- Guides three leads, 5.6 mm across together, through the middle of a robot joint, and carries the output's turning back to an encoder.
- Datum: the outer end of the output flange's boss; distances run inward.
- Output flange: bore 12.04 mm, from 0 to 6, bonded.
- Around it spins the motor shaft at up to 4,540 rpm, bore 15 mm, from 6.5 to 114.5. They must never touch.
- Encoder ring: bore 12.02 mm, 115 to 118.5, bonded against a stop.
- Ball bearing 12 × 18 × 4, from 119.5 to 123.5, slides on last.
- Leads may press on it with 10 N; they twist as the joint turns.
- Some grease mist.
- Yearly need: 400.

Between leads of 5.6 mm and a spinning bore of 15 mm there are less than 5 mm a side for air, wall and room to twist. The tube is 13 mm outside and 10 inside: 1 mm of air to the shaft, and slack for the leads.

Stainless 304 is stiff enough at that wall and needs no coating that could flake onto the leads. With 10 N in the middle of a 115 mm span it bends about 0.002 mm, nothing against the 1 mm gap.

It is turned from drawn tube, 123.5 mm long. Both ends step down to 12 mm. The front step sets the depth in the flange, and the rear one, at 115, stops the encoder ring. The rear seat is ground to 11.99, so that ring and bearing slide on. Chamfers of 0.4 mm at both mouths spare the leads' insulation.

The model, in CadQuery:

```python
"""Cable tube 25. The brief's datum, the outer end of the flange's boss, lies at z = 48; its distances run toward -z."""

import cadquery as cq

HEIGHT = 34
STATOR_H = 26
BRAKE_H = 16
FLANGE_T = 4
JOURNAL_GRIP = 0.01
BRAKE_PILOT = 1.5
STATOR_SEAT = -8
CAP_T = 12
OUTPUT_BOSS_H = 6
TUBE_D = 13
TUBE_BORE = 10
TUBE_SEAT = 12
ENCODER_HUB_END = 13
ENCODER_RING_T = 3.5
ENCODER_RING_GAP = 0.5

# Heights in a cartridge: next link, cap's front, brake's seat and rear, output encoder ring's front
link_face = 2 * FLANGE_T + HEIGHT
cap = STATOR_SEAT - STATOR_H - 2
brake_seat = cap - CAP_T + BRAKE_PILOT
brake = brake_seat - BRAKE_H
output_ring = brake - 2 * ENCODER_RING_GAP - ENCODER_RING_T


def tube_profile():
    """A seat and a shoulder at each end: for the output flange, and for the output's encoder ring and the bearing behind it."""
    bore, seat, rear_seat = TUBE_BORE / 2, TUBE_SEAT / 2, (TUBE_SEAT - JOURNAL_GRIP) / 2
    front, rear = link_face + OUTPUT_BOSS_H, brake - ENCODER_HUB_END
    return [
        (bore, front - 0.4), (bore + 0.4, front),
        (seat - 0.3, front), (seat, front - 0.3),
        (seat, link_face), (TUBE_D / 2, link_face),
        (TUBE_D / 2, output_ring), (rear_seat, output_ring),
        (rear_seat, rear + 0.3), (rear_seat - 0.3, rear),
        (bore + 0.4, rear), (bore, rear + 0.4),
    ]


def make_cable_tube():
    return cq.Workplane("XZ").polyline(tube_profile()).close().revolve(360, (0, 0), (0, 1))


result = make_cable_tube()
```
